Two drawers, each 1.3 kg when full, slide one above the other in a jewellery box with 0.75 mm of play at each side, and the side walls they rub along need a soft face. Measured back from the front of the sides (y) and up from the table (z), the wall's leather turn-in ends at y 10.5 and the back board stands at y 186.5; the base's groove reaches up to z 8.7, the tray floor's begins at z 93.5, and the shelf's runs from z 46.5 to 50.7, starting at y 18 although the shelf itself starts at y 20. The lining goes on before these boards are fitted, must keep out of the glue joints, and is needed on both walls, so 20,000 a year.

A thin suede-like fabric, 0.5 mm, gives the drawers a quiet face and matches the thickness of the leather turn-in it butts against at y 10.5.

I cut both bays' linings as one piece. The two panels, 37.8 and 42.8 mm high, are joined in front of the shelf by a strip 9.3 mm wide. The strip sets the panels in line in one gluing, and it covers the open end of the shelf's groove between y 18 and 19.8, which would otherwise show as a notch.

Behind the strip a slot 4.2 mm high leaves the shelf's groove clear, and the rear edge stops 0.2 mm short of the back board. The outline is flat, so a steel-rule die cuts it in one stroke. Cut in pairs, face to face, the same die serves left and right.

The part in OpenSCAD (millimetres):

```openscad
// Side lining.

$fn = 96;

SKIN = 0.5;
FELT = 2;
WALL = 6;
THIN = 4;
FLOOR = 3;
TURN = 10;
PLAY = 0.2;
OPEN = 3;
DEPTH = 193;
PITCH = 42;
SHELF_Y = 20;
REAR = DEPTH - SKIN;
FOOT = FELT + SKIN;
BACK_Y = REAR - WALL;
BASE_TOP = FOOT + WALL;
SHELF_Z = BASE_TOP + PITCH - THIN;
RAIL_Y = SKIN + TURN;
RAIL_Z = BASE_TOP + 2 * PITCH + 2 * SKIN;
LEVELS = [
    [FOOT - OPEN, BASE_TOP + PLAY],
    [SHELF_Z, SHELF_Z + THIN + PLAY],
    [RAIL_Z, RAIL_Z + FLOOR + PLAY]
];
SIDE_LINING = [
    [RAIL_Y, LEVELS[0][1]],
    [BACK_Y - PLAY, LEVELS[0][1]],
    [BACK_Y - PLAY, SHELF_Z],
    [SHELF_Y - PLAY, SHELF_Z],
    [SHELF_Y - PLAY, LEVELS[1][1]],
    [BACK_Y - PLAY, LEVELS[1][1]],
    [BACK_Y - PLAY, RAIL_Z],
    [RAIL_Y, RAIL_Z]
];

linear_extrude(height = SKIN)
    polygon(SIDE_LINING);
```
